This bearing block alone locates a 16 × 5 ball screw along its axis, in the feed of a meat-slicing machine. Two 6001 bearings (12 × 28 × 8) sit side by side on the screw's journal, against the shoulder of its 16 mm thread. A 2 mm retainer plate, with four M4 screws on a 28 mm square, must always clamp their outer rings. The block stands on a flat steel web 32.8 mm from the screw's axis; the web is 5 mm thick and has two M6 clearance holes, 22 mm above and below the axis and 5.7 mm from the thread's shoulder, on the bearings' side. Thrust is 400 N in use and 1,000 N at peak, both ways. The place is covered and dry, and 300 machines are built a year.

Thrust in both directions and a true axis call for a solid block with its seat bored parallel to the base. It is milled from aluminium 6061-T6, 20 mm long, 64 mm high and 62.8 mm deep.

The 28 mm seat is 15.7 mm deep. The two bearings measure 16 mm, so they stand 0.3 mm proud and the retainer presses on them, never on the block. Each bearing may be 0.12 mm narrower within its normal tolerance, which leaves 0.06 mm, so the drawing must hold the seat's depth to 15.7 mm +0/−0.1. Behind them a 4.3 mm shoulder with a 22 mm bore holds the outer ring and clears the thread.

At peak, 1,000 N × 32.8 mm tips the block over half its 20 mm base: 3.3 kN, or 1.6 kN for each M6 screw. Their threads are 13 mm deep for that reason. They stay more than 10 mm clear of the bearing seat.

CAD program (OpenSCAD, mm):

```openscad
// Fixed pedestal, drawn where it stands in the machine: the screw's axis runs along y at x = -231, z = 150, the base on the web is the face at x = -263.8, and the bearings go in from the +y end.

$fn = 96;
eps = 0.01;

HEAVY = 5;
PITCH = [[3, 0.5], [4, 0.7], [5, 0.8], [6, 1], [8, 1.25], [10, 1.5]];
BEARING = [12, 17.1, 28, 8];  // 6001: bore, inner ring, outside, width
RAIL_SEAT = 0.8;
X_SEAT = -268;
BEAM_X = X_SEAT - RAIL_SEAT;
WEB_IN = BEAM_X + HEAVY;
SCREW_X = -231;
SCREW_Z = 150;
SCREW_FRONT = -245;
SCREW_THREAD = 300;
SCREW_REAR = SCREW_FRONT + SCREW_THREAD;
PEDESTAL_HIGH = 64;
PEDESTAL_OUT = 30;
PEDESTAL_PITCH = 44;
RETAINER_Y = SCREW_REAR + 2 * BEARING[3];
RETAINER_GAP = 0.3;  // the retainer bears on the outer rings alone, clear of the pedestal
FIXED_LONG = 20;
FIXED_Y = [RETAINER_Y - RETAINER_GAP - FIXED_LONG, RETAINER_Y - RETAINER_GAP];
RETAINER_PITCH = 28;
CORNER = 4;
LEAD_IN = 0.4;

function pair(middle, pitch) = [middle - pitch / 2, middle + pitch / 2];

// Blind thread down from z = 0, drilled three pitches deeper, ending in the drill's point.
module tapped(size, depth) {
    pitch = lookup(size, PITCH);
    drill = size - pitch;
    deep = depth + 3 * pitch;
    rotate_extrude()
        polygon([
            [0, eps], [size / 2, eps], [size / 2, -depth],
            [drill / 2, -depth], [drill / 2, -deep],
            [0, -deep - drill / 2 / tan(59)]
        ]);
}

module pedestal(y) {
    translate([0, y[1], 0])
        rotate([90, 0, 0])
            linear_extrude(y[1] - y[0])
                hull() {
                    translate([WEB_IN, SCREW_Z - PEDESTAL_HIGH / 2])
                        square([1, PEDESTAL_HIGH]);
                    for (z = pair(SCREW_Z, PEDESTAL_HIGH - 2 * CORNER))
                        translate([SCREW_X + PEDESTAL_OUT - CORNER, z])
                            circle(CORNER);
                }
}

// A bearing seat with its lead-in.
module seat(d, depth) {
    rotate_extrude()
        polygon([
            [0, eps], [d / 2 + LEAD_IN + eps, eps], [d / 2, -LEAD_IN],
            [d / 2, -depth], [0, -depth]
        ]);
}

difference() {
    pedestal(FIXED_Y);

    translate([SCREW_X, FIXED_Y[1], SCREW_Z])
        rotate([-90, 0, 0]) {
            translate([0, 0, -FIXED_LONG - eps])
                cylinder(d = 22, h = FIXED_LONG + 2 * eps);
            seat(BEARING[2], FIXED_Y[1] - SCREW_REAR);
            for (x = pair(0, RETAINER_PITCH), y = pair(0, RETAINER_PITCH))
                translate([x, y, 0])
                    tapped(4, 10);
        }

    for (z = pair(SCREW_Z, PEDESTAL_PITCH))
        translate([WEB_IN, (FIXED_Y[0] + FIXED_Y[1]) / 2, z])
            rotate([0, -90, 0])
                tapped(6, 13);
}
```
